- Short level member at the right-hand corners of a cargo drone's frame. It links the rail across the end to a sloping side rail. The frame is never taken apart.
- Datum: where its centre line crosses the end rail's. x runs toward the sloping rail.
- End rail: 40 wide, 70 high, square to this part in plan.
- Sloping rail: same outside section. The centre lines meet at x = 175.5 mm with a 20° bend, downward at the tail and upward at the nose.
- Arm stub: 55 mm round, at mid-height. Its axis passes through the outer corner (x = -20, 20 outboard) and points outward at 37° to this part.
- A 25 mm square cross bar meets the inboard face at x = 130. A 42 mm leg socket meets the underside at x = 125.
- Load: 710 N upward on the stub's axis, 835 mm from that corner.
- Two 8 mm leads and one 5 mm lead pass inside.
- 120 a year, used outdoors.

The part must carry an arm's lift round a corner and stay hollow for the leads. A 70 × 40 × 2.5 mm box in 6061-T6 does both, and it can be welded to its neighbours.

The lift acts 862 mm beyond the bend, so the moment there is 710 N × 0.862 m = 612 N m. Over the box's 9,780 mm³ that is 63 MPa. Even with all the twist it stays near 81 MPa, against about 110 MPa for metal softened by welding.

One end is sawn at 45° in plan. The other is sawn at 10°, half the bend, so both rails present the same outline to the weld. Turned over, the piece fits tail and nose alike.

The stub's seat is milled at 37° through the mitred end, 55.2 mm across. That leaves 0.1 mm all round for the weld to close. Tube, saw and one milling set-up need no special tooling.

The model, in CadQuery:

```python
"""Right rail end."""

import math
import cadquery as cq


def sin(a): return math.sin(math.radians(a))


def cos(a): return math.cos(math.radians(a))


def tan(a): return math.tan(math.radians(a))


UP = (0, 0, 1)
FRAME_L = 1490
DROP = 400
SLOPE = 20
RAIL_W, RAIL_H, RAIL_WALL = 40, 70, 2.5
END_X = (FRAME_L - RAIL_W) / 2
KINK_X = DROP / 2 / tan(SLOPE)
TUBE_D = 55
WELD_GAP = 0.2
ARM_ANGLE = 37


def sawn_rail():
    """A length of tube along x with its two saw cuts."""
    w, h = RAIL_W / 2, RAIL_H / 2
    x1 = END_X - KINK_X
    bevel = h * tan(SLOPE / 2)
    bore = (
        cq.Workplane("YZ", origin=(-60, 0, 0))
        .rect(RAIL_W - 2 * RAIL_WALL, RAIL_H - 2 * RAIL_WALL)
        .extrude(x1 + 120)
    )
    mitre = (
        cq.Workplane("XY")
        .polyline([(-w, -w), (w, w), (-w, w)])
        .close()
        .extrude(RAIL_H, both=True)
    )
    return (
        cq.Workplane("XZ")
        .polyline([(-w, -h), (x1 - bevel, -h), (x1 + bevel, h), (-w, h)])
        .close()
        .extrude(w, both=True)
        .cut(bore)
        .cut(mitre)
    )


def stub_seat(corner, heading):
    """The slanted seat of a corner stub."""
    plane = cq.Plane(origin=corner, xDir=UP, normal=(cos(heading), sin(heading), 0))
    return cq.Workplane(plane).circle(TUBE_D / 2 + WELD_GAP / 2).extrude(150, both=True)


result = sawn_rail().cut(stub_seat((-RAIL_W / 2, -RAIL_W / 2, 0), ARM_ANGLE))
```
